- Passes a finger's push from the top of a small drone to a switch on the circuit board below, and shows the power symbol.
- Heights are from the switch plunger's top, on the button's axis.
- Switch: 1.6 N, 0.25 mm travel, plunger 3.5 mm across.
- Shell: round hole of 9.6 mm; its outer face is at 13.6 mm and the underside of its guide ring at 11.5 mm.
- A shell pin, 1.4 to 1.5 mm thick, hangs 7.2 mm behind the axis and ends at 9.6 mm. It is there to stop rotation.
- A keeper plate, top at 9.3 mm, is fitted below after the button. It has a 3.2 mm hole on the axis.
- A careless thumb may press with 20 N.
- Dry use, indoors and out; 300,000 a year.

Everything here is about reaching a switch 13.6 mm down without jamming or falling out. ABS matches the shell in colour and moulds in one piece.

The cap is 9.2 mm across, so it has 0.2 mm all round in the hole. Below it a flange of 11.2 mm is too wide for the hole. It floats 0.5 mm under the guide ring and 0.6 mm over the keeper, more than the switch's 0.25 mm travel, so the switch and not the shell ends the stroke. A fork with a 1.7 mm slot on the flange takes the shell's pin and keeps the symbol straight.

The stem is 2.2 mm across at its foot and widens upward for draft, to 2.5 mm. The cap is hollow, with a 1.4 mm top and a 1.1 mm skirt. A solid stem would be 2.5 mm thick where it meets that top, and the face would sink in the middle of the symbol. So the stem is a cross of two ribs over its whole length, 0.8 mm thick at the top and 0.6 mm at the foot, with rounded ends. In the keeper's hole it is 2.4 mm across, which leaves 0.4 mm all round, more than the cap's 0.2 mm, so it doesn't rub. A 20 N thumb gives 20 / 2.25 = 8.9 MPa at the foot. The symbol is cut 0.25 mm deep.

The part in OpenSCAD (millimetres):

```openscad
// Power button. The switch plunger's top, from which the brief measures heights, is at z = 36.1 here; +y is to the rear.

$fn = 96;

RIB = 1.1; // ribs, lips and small plates
DRAFT = 0.7;
BUTTON_D = 9.2;
BUTTON_Z = 49.8;
BOARD_Z = 31;
BOARD_T = 0.8;
SWITCH_H = 4.3;

foot = BOARD_Z + BOARD_T + SWITCH_H;
flange = BUTTON_Z - 2.7;
top = BUTTON_Z - 1.4;
edge_r = 0.3;
eps = 0.01;

// A round post or hole of diameter d at z0, leaning in toward z1 (out, if the angle is negative).
module post(d, z0, z1, angle = DRAFT) {
    translate([0, 0, z0])
        cylinder(h = z1 - z0, r1 = d / 2, r2 = d / 2 - (z1 - z0) * tan(angle));
}

// A slot along y, of the given overall length.
module slot(length, width) {
    hull()
        for (s = [-1, 1])
            translate([0, s * (length - width) / 2])
                circle(d = width);
}

module button() {
    r = BUTTON_D / 2;
    h = BUTTON_Z - flange + eps;
    translate([0, 0, flange - eps])
        rotate_extrude()
            hull() {
                square([r, h - edge_r]);
                square([r - edge_r, h]);
                translate([r - edge_r, h - edge_r])
                    circle(edge_r);
            }
}

module power_symbol() {
    difference() {
        circle(3.1);
        circle(2.5);
        translate([0, -3])
            square(3, center = true);
    }
    translate([0, -1])
        slot(3, 0.7);
}

// flange with a fork that keeps it from turning
module fork_flange() {
    translate([0, 0, flange - RIB])
        linear_extrude(RIB)
            difference() {
                union() {
                    circle(BUTTON_D / 2 + 1);
                    translate([0, 6.2])
                        square([1.7 + 2 * RIB + 0.1, 3.6], center = true);
                }
                translate([0, 8])
                    slot(3.6, 1.7);
            }
}

module rib() {
    rotate([90, 0, 90])
        linear_extrude(4, center = true)
            polygon([[-0.3, foot], [0.3, foot], [0.4, top + eps], [-0.4, top + eps]]);
}

// the stem is a cross of two ribs, so that the face does not sink over it
module stem() {
    intersection() {
        post(2.2, foot, top + eps, -DRAFT);
        union() {
            rib();
            rotate([0, 0, 90])
                rib();
        }
    }
}

difference() {
    union() {
        button();
        fork_flange();
    }
    translate([0, 0, BUTTON_Z - 0.25])
        linear_extrude(0.25 + eps)
            power_symbol();
    post(BUTTON_D - 2 * RIB, flange - RIB - eps, top);
}
stem();
```
